When a fitter puts our floor nailer down, it stands on its steel nose and on the heel at the back of its foot. The heel is coated cast aluminium and would scratch the floor. It needs a shoe.

Datum: the heel's underside is z 0, and x runs forward. The nose's lowest point is at z -12, and the tool should stand level on both. The foot's rear edge is at x -116.5, and it is 90 mm wide. Two M4 threads, 21 mm deep, are at x -100, y ±20. The heel is hollow from below: over the shoe it has only a 10 mm boss round each thread and, along the rear, a flat strip from x -114 to x -112, with a 2.5 mm chamfer behind it.

The tool weighs 4.2 kg, and someone may lean on it with 250 N. Grit on the floor will wear the shoe, and no screw may touch the boards as it does. It should be replaceable with a hex key. 4,000 a year.

Standing level with the nose fixes the height at 12 mm. HDPE slides without marking and wears slowly, and at 4,000 a year an injection mould pays.

The shoe is 23.5 mm long and 58 mm wide, flush with the foot's rear edge. A solid block 12 mm thick would sink as it cools, so it is hollow from above, with a 3 mm sole and walls of 3 to 4 mm. Posts of 12.6 mm round the two screws reach up to the heel and carry the clamping force.

The countersunk M4 heads lie 5 mm deep. The 3 mm sole wears through before they show. That is the sign to fit a new shoe: only 2 mm of wear is then left before the screws reach the boards. With M4 x 16 screws, 9 mm of thread is engaged in the casting. The sides have 1° of draft and the pocket 1.5°, and the mould parts at the top face. The side walls are 4 mm thick, so that the posts fill the pocket's front corners. With 3 mm, a crescent at most 0.35 mm wide and 6 mm deep would be left between each post and its corner, and core steel that thin would break.

The model, in CadQuery:

```python
"""Heel pad."""

import cadquery as cq

HEEL_X = -116.5
HEEL_Z = 12
HEEL_SCREWS, HEEL_PAD_X, HEEL_PAD_Y, HEEL_SINK = [(-100, -20), (-100, 20)], -93, 29, 5


def prism(x0, x1, y0, y1, r, depth, taper):
    """A rounded rectangle drawn down from z = 0; taper is the draft, which narrows it."""
    outline = cq.Sketch().rect(x1 - x0, y1 - y0).vertices().fillet(r)
    return (
        cq.Workplane("XY")
        .workplane(invert=True)
        .placeSketch(outline)
        .extrude(depth, taper=taper)
        .translate(((x0 + x1) / 2, (y0 + y1) / 2, 0))
    )


def turned(profile):
    """A profile of (diameter, z) revolved about Z."""
    return (
        cq.Workplane("XZ")
        .polyline([(d / 2, z) for d, z in profile])
        .close()
        .revolve(360, (0, 0, 0), (0, 1, 0))
    )


# Its top lies at z = 0
pad = prism(HEEL_X, HEEL_PAD_X, -HEEL_PAD_Y, HEEL_PAD_Y, 2, HEEL_Z, 1)
# The side walls are 4 thick, so that the posts fill the pocket's front corners
pad = pad.cut(prism(HEEL_X + 3.5, HEEL_PAD_X - 3, 4 - HEEL_PAD_Y, HEEL_PAD_Y - 4, 1.5, HEEL_Z - 3, 1.5))

boss = turned([(0, 0), (12.6, 0), (13.2, 2 - HEEL_Z), (0, 2 - HEEL_Z)])
screw = turned([(0, 0), (9.4, 0), (8.96, HEEL_SINK), (4.6, HEEL_SINK + 2.18), (4.5, HEEL_Z), (0, HEEL_Z)])
for x, y in HEEL_SCREWS:
    pad = pad.union(boss.translate((x, y, 0)))
for x, y in HEEL_SCREWS:
    pad = pad.cut(screw.translate((x, y, -HEEL_Z)))

result = pad
```
